The end wheels of a mower's rubber tracks sit on axles that slide in slots. This piece links the outer end of such an axle to the screw that pushes it outward and tightens the track.

- It sits under the head of the axle's M10 bolt, against a flat beam face. The head's flange is 22.3 mm across.
- The push comes from an M10 threaded rod with a jam nut. The rod runs parallel to the slot, 22 mm out from the beam's face, from the side toward the machine's middle.
- It must hold the rod's end firmly and move with the axle.
- Thrust on the rod: up to 1,100 N.
- It is exposed to mud, water and stones, and must still come apart after years of hire.
- 2,400 a year.

The rod runs beside the axle bolt, so the piece has to turn a corner: a base under the bolt and an ear across the rod. One strip of 6.35 mm S235, 32 mm wide, does this with a single bend.

The ear's far face is 27 mm from the bolt. With an inside radius of 9 mm, that leaves the bolt's flange a flat seat, with 0.5 mm to spare. The ear is tapped M10, about four turns, and the jam nut locks the rod. I drill and tap after bending, because the thread lies less than 2 mm from the bend and would be pulled out of shape.

The thrust acts 18.8 mm from the middle of the base: 1,100 × 18.8 = 20.7 N m, or 96 MPa in the bend and at most 147 MPa beside the bolt's hole. Zinc plating keeps paint out of the thread and off the clamped face.

The part in build123d (millimetres):

```python
"""Tension clip. It lies under the axle bolt; its ear, toward +y, takes the rod."""

import math
from build123d import *

LEVER_T = 6.35
CLEAR = {4: 4.5, 5: 5.5, 6: 6.6, 8: 9, 10: 11}  # clearance holes
TENSION_OUT = 22
CLIP_W, CLIP_EAR = 32, 27


def polar(radius, angle, about=(0, 0)):
    return about[0] + radius * math.cos(math.radians(angle)), about[1] + radius * math.sin(math.radians(angle))


def heading(a, b):
    return math.degrees(math.atan2(b[1] - a[1], b[0] - a[0]))


def swerve(a, b, c):
    """How far a line turns to the left at b."""
    return (heading(b, c) - heading(a, b) + 180) % 360 - 180


def beside(points, distance, closed=False):
    """The line that runs at this distance to the left of the given one."""
    out, last = [], len(points) - 1
    for k, p in enumerate(points):
        a, c = points[k - 1], points[(k + 1) % len(points)]
        turn = swerve(a, p, c) if closed or 0 < k < last else 0
        way = heading(a, p) if closed or k else heading(p, c)
        out.append(polar(distance / math.cos(math.radians(turn / 2)), way + turn / 2 + 90, p))
    return out


def figure(points):
    """A flat face through corners (u, v) or (u, v, radius)."""
    edges, ends = [], []
    for a, p, c in zip(points[-1:] + points, points, points[1:] + points[:1]):
        radius, turn = p[2] if len(p) > 2 else 0, swerve(a, p, c)
        back = radius * math.tan(math.radians(abs(turn) / 2))
        ends.append((polar(back, heading(p, a), p), polar(back, heading(p, c), p)))
        if back > 1e-6:
            edges.append(Edge.make_tangent_arc(ends[-1][0], polar(1, heading(a, p)), ends[-1][1]))
    edges += [Edge.make_line(a[1], b[0]) for a, b in zip(ends, ends[1:] + ends[:1]) if math.dist(a[1], b[0]) > 1e-6]
    face = Face(Wire.combine(edges)[0])
    return face if face.normal_at().Z > 0 else -face


def folded(points, thickness, radius=None):
    """The section of a bent sheet that lies to the left of the line; radius is the inside one."""
    radius = radius or thickness
    left = [False, *(swerve(*points[k - 1:k + 2]) > 0 for k in range(1, len(points) - 1)), False]
    near = [(*p, radius + thickness * turn) for p, turn in zip(points, left)]
    far = [(*p, radius + thickness * (not turn)) for p, turn in zip(beside(points, thickness), left)]
    return figure([near[0][:2], *near[1:-1], near[-1][:2], far[-1][:2], *far[-2:0:-1], far[0][:2]])


def rod(start, way, diameter, length, mode=Mode.ADD):
    add(Solid.make_cylinder(diameter / 2, length, Plane(start, z_dir=way)), mode=mode)


with BuildPart() as clip:
    with BuildSketch():
        add(folded([(TENSION_OUT + 13, CLIP_EAR), (0, CLIP_EAR), (0, -CLIP_W / 2)], LEVER_T, 9))
    extrude(amount=CLIP_W / 2, both=True)
    fillet(clip.edges().filter_by(Axis.Y).group_by(Axis.X)[-1] + clip.edges().filter_by(Axis.X).group_by(Axis.Y)[0], 5)
    rod((0, 0, 0), (1, 0, 0), CLEAR[10], LEVER_T, Mode.SUBTRACT)
    rod((TENSION_OUT, CLIP_EAR, 0), (0, -1, 0), 10, LEVER_T, Mode.SUBTRACT)  # M10

result = clip.part
```
